Each of a quadcopter's four arms ends in a flat tip 6 mm thick, 24.8 mm wide at the motor axis and running 24 mm beyond it, and needs a shield that also serves as the landing foot: 6,000 a year. Under the arm, four M3 screw heads 5.7 mm across and 1.65 high lie on a 16 mm circle round that axis; above it the motor's foot must stay free, and the turning bell, 28 mm across, begins 5 mm up. The frame's floor hangs 2.5 mm below the arm and needs at least 5 mm of air over wet grass, one corner may take the whole 0.84 kg craft in a bad landing, and the shield must come off by hand to reach the screws.

It must stretch on and off by hand and take blows, so it is a boot moulded in TPU. It snaps over the arm by a lip that closes 0.8 mm over the edge, with a sloped lead-in above. No screw of its own is needed.

The wall is about 3 mm thick beside the motor and past the tip, where the arm would strike. The floor is 2.5 mm, with pockets 1.9 deep that swallow the screw heads.

The landing foot is a cone 5.5 mm high and about 12 across its flat foot, which puts the frame's floor 5.5 mm above the ground. Its flank leans out 33 degrees from upright, so it slides over grass. Solid, it would sink in moulding, so it is hollow with a wall of about 2.3 mm, and a 2 mm hole drains the dew. The rim's ribs end 2.3 mm below the bell.

The model, in CadQuery:

```python
"""Tip guard."""

import math
import cadquery as cq

ARM_W, ARM_T = 13, 6
SKID_H = 5.5
BOTTOM_T = 2.5
Z_ARM = SKID_H + BOTTOM_T
Z_MIDDLE = Z_ARM + ARM_T
M3_HEAD_ROOM = 6.4
DRAFT = 1
LEAST_DRAFT = 0.5
ARM_PAD = [(-13, ARM_W / 2, 3), (-4.5, 12.4, 6), (5, 12.4, 6), (13.5, 5.5, 6), (24, 3.4, 3)]  # x, y, corner radius
GUARD_OUTLINE = [(-15, 10, 2), (-5.5, 15.5, 9), (6, 15.5, 9), (15, 8.4, 8), (27.3, 6.2, 5.5)]
GUARD_H, GUARD_EDGE, GUARD_LIP = 10.5, 1.4, 0.8  # the lip closes over the arm
SKID_FOOT, SKID_FLANK, SKID_BLEND, SKID_EDGE = 13.4, 33, 2.8, 1  # a cone, its flank that many degrees from upright
SKID_WALL, DRAIN_D, HEAD_POCKET = 2.4, 2, 1.9
GUARD_RIBS, GUARD_RIB_PITCH = 3, 5.2  # on each side of the rim
RIB_W = 1.6
RIB_PROUD = 0.7
MOTOR_PCD = 16


def polar(r, angle):
    return r * math.cos(math.radians(angle)), r * math.sin(math.radians(angle))


def rounded(corners):
    """A polygon of (x, y, corner radius)."""
    wire = cq.Wire.makePolygon([cq.Vector(x, y, 0) for x, y, _ in corners], close=True)
    for x, y, r in corners:
        if r:
            corner = min(wire.Vertices(), key=lambda v: (v.Center() - cq.Vector(x, y, 0)).Length)
            wire = wire.fillet2D(r, [corner])
    return wire


def both_edges(half):
    return [(x, -y, r) for x, y, r in half] + half[::-1]


def turned(profile):
    """A solid of revolution about z from (radius, z) corners."""
    return cq.Workplane("XZ").polyline(profile).close().revolve(360, (0, 0, 0), (0, 1, 0))


def lean(height, angle=DRAFT):
    """How far a drafted wall leans over that height."""
    return height * math.tan(math.radians(angle))


def facing_up(z):
    return cq.Workplane("XY", origin=(0, 0, z))


def facing_down(z):
    """A plane for outlines that are symmetric about the x axis, from which they are drawn downward."""
    return cq.Workplane(cq.Plane(origin=(0, 0, z), xDir=(1, 0, 0), normal=(0, 0, -1)))


MOTOR_HOLES = [polar(MOTOR_PCD / 2, 45 + 90 * k) for k in range(4)]


def arm_tip(more):
    """The arm's outline inside its guard, that much wider."""
    tip = rounded(both_edges([(GUARD_OUTLINE[0][0] - 5, ARM_W / 2, 0), *ARM_PAD]))
    if more:
        tip = tip.offset2D(more)[0]
    return cq.Sketch().face(tip)


def make_tip_guard():
    """A boot that snaps over the arm's tip and covers the motor screws. The motor's axis is the z axis, x runs out to the arm's tip, and the skid stands on z = 0."""
    top, rim, foot = SKID_H + GUARD_H, GUARD_OUTLINE[1][1] + ARM_PAD[1][1], SKID_FOOT / 2

    # widest at the parting line
    outline = cq.Sketch().face(rounded(both_edges(GUARD_OUTLINE)))
    upper = facing_up(Z_ARM).placeSketch(outline).extrude(top - Z_ARM, taper=DRAFT)
    lower = facing_down(Z_ARM).placeSketch(outline).extrude(Z_ARM - SKID_H, taper=DRAFT)
    guard = upper.union(lower).faces("<Z or >Z").edges().fillet(GUARD_EDGE)

    # skid
    shoulder = foot + lean(SKID_H, SKID_FLANK)
    profile = rounded([(0, 0, 0), (foot, 0, SKID_EDGE), (shoulder, SKID_H, SKID_BLEND), (shoulder + 2, SKID_H, 0), (shoulder + 2, Z_ARM, 0), (0, Z_ARM, 0)])
    skid = cq.Workplane("XZ").placeSketch(cq.Sketch().face(profile)).revolve(360, (0, 0, 0), (0, 1, 0))
    guard = guard.union(skid)

    # pocket for the arm
    guard = guard.cut(facing_up(Z_ARM).placeSketch(arm_tip(0)).extrude(ARM_T, taper=-LEAST_DRAFT))
    # the lip's lead-in
    guard = guard.cut(facing_down(top).placeSketch(arm_tip(0)).extrude(top - Z_MIDDLE, taper=30))
    guard = guard.cut(facing_up(Z_ARM).placeSketch(arm_tip(-GUARD_LIP)).extrude(GUARD_H))

    # ribs on the rim
    ribs = (
        facing_up(top - GUARD_EDGE)
        .rarray(GUARD_RIB_PITCH, rim, GUARD_RIBS, 2)
        .circle(RIB_W / 2)
        .extrude(GUARD_EDGE + RIB_PROUD, taper=DRAFT)
    )
    guard = guard.union(ribs).faces(">Z").edges().fillet(RIB_PROUD / 2)

    # the skid is hollow and drains, and the screws' heads lie in pockets
    hollow = foot - SKID_WALL / 2
    guard = guard.cut(turned([(0, 0), (DRAIN_D / 2, 0), (DRAIN_D / 2, SKID_WALL), (hollow, SKID_WALL), (hollow + lean(Z_ARM - SKID_WALL, SKID_FLANK), Z_ARM), (0, Z_ARM)]))
    head = cq.Solid.makeCone(M3_HEAD_ROOM / 2 - 1.1, M3_HEAD_ROOM / 2 + 0.1, HEAD_POCKET)
    heads = (
        facing_up(Z_ARM - HEAD_POCKET)
        .pushPoints(MOTOR_HOLES)
        .eachpoint(lambda loc: head.moved(loc), useLocalCoordinates=True)
    )
    return guard.cut(heads)


result = make_tip_guard()
```
